A small motor drives a record platter by a belt, and this piece carries the belt on the motor's shaft. Heights count from the middle of the belt.

- Motor shaft: 4 mm, plain, ending 1.9 mm above the belt's middle. It turns at 250 and 337.5 rpm.
- The platter must turn at 33 1/3 and 45 rpm. The belt runs on its plain rim, 300 mm across, which passes 32 mm from the shaft's axis.
- Belt: endless rubber, 1.5 mm square, pulling with up to 0.8 N. It must not climb off when the platter floats up or down a little.
- A board lies 9.5 mm below.
- Must come off the shaft for service, and run true: any wobble is heard.
- In full view beside the platter, black. 300 a year.

The ratio is 250/33 1/3 = 7.5, and it counts at the middle of the belt's thickness. So the groove's floor is (300 + 1.5)/7.5 − 1.5 = 38.7 mm across.

The groove is 2 mm wide for a 1.5 mm belt. Its walls, 1.5 mm thick, rise to 41 mm, so they guide the belt over 1.15 mm of its depth. The disc is 5 mm thick.

The shaft ends just above the belt, so the grip has to come from below. A 12 mm hub reaches down to 9 mm under the belt, 0.5 mm clear of the board, and an M3 set screw in it holds the shaft. It lets go with one key.

I turn the pulley from aluminium, with groove and reamed bore in one chucking: that is what keeps the belt from wobbling. Two rings of 3.3 mm holes, ten and five, go through the disc; the outer ring leaves 2.2 mm under the groove. Black anodising finishes it.

The part in CadQuery (millimetres):

```python
"""Pulley. The belt runs at z = 0."""

import cadquery as cq

GRUB_Z = 3.5
PLATTER_D = 300
PULLEY_D = 41
PULLEY_T = 5
BELT = 1.5
PULLEY_HOLES, PULLEY_HOLE_D = [(10, 31, 18), (5, 19, 36)], 3.3
RATIO = 250 / (100 / 3)  # a 24-pole motor at 50 Hz to 33 1/3 rpm
GROOVE_D, GROOVE_W = round((PLATTER_D + BELT) / RATIO - BELT, 1), 2
PULLEY_HUB_D, PULLEY_HUB_H = 12, 6.5
MOTOR_SHAFT = 4


def grub_hole(m, z, reach):
    """A radial thread for a set screw, on the side of +y."""
    return cq.Workplane("XZ", origin=(0, 0, z)).circle(m / 2).extrude(-reach)


foot = -PULLEY_T / 2 - PULLEY_HUB_H
groove = (
    cq.Workplane("XY")
    .circle(PULLEY_D)
    .circle(GROOVE_D / 2)
    .extrude(GROOVE_W / 2, both=True)
)
hub = cq.Workplane("XY").circle(PULLEY_HUB_D / 2).extrude(foot)
shaft = (
    cq.Workplane("XY", origin=(0, 0, foot))
    .circle(MOTOR_SHAFT / 2)
    .extrude(PULLEY_T - foot)
)

p = (
    cq.Workplane("XY")
    .circle(PULLEY_D / 2)
    .extrude(PULLEY_T / 2, both=True)
    .faces(">Z")
    .edges()
    .chamfer(0.3)
    .cut(groove)
    .union(hub)
    .cut(shaft)
)
for count, circle, start in PULLEY_HOLES:
    holes = (
        cq.Workplane("XY")
        .polarArray(circle / 2, start, 360, count)
        .circle(PULLEY_HOLE_D / 2)
        .extrude(PULLEY_T / 2, both=True)
    )
    p = p.cut(holes)

result = p.cut(grub_hole(3, foot + GRUB_Z, PULLEY_HUB_D))
```
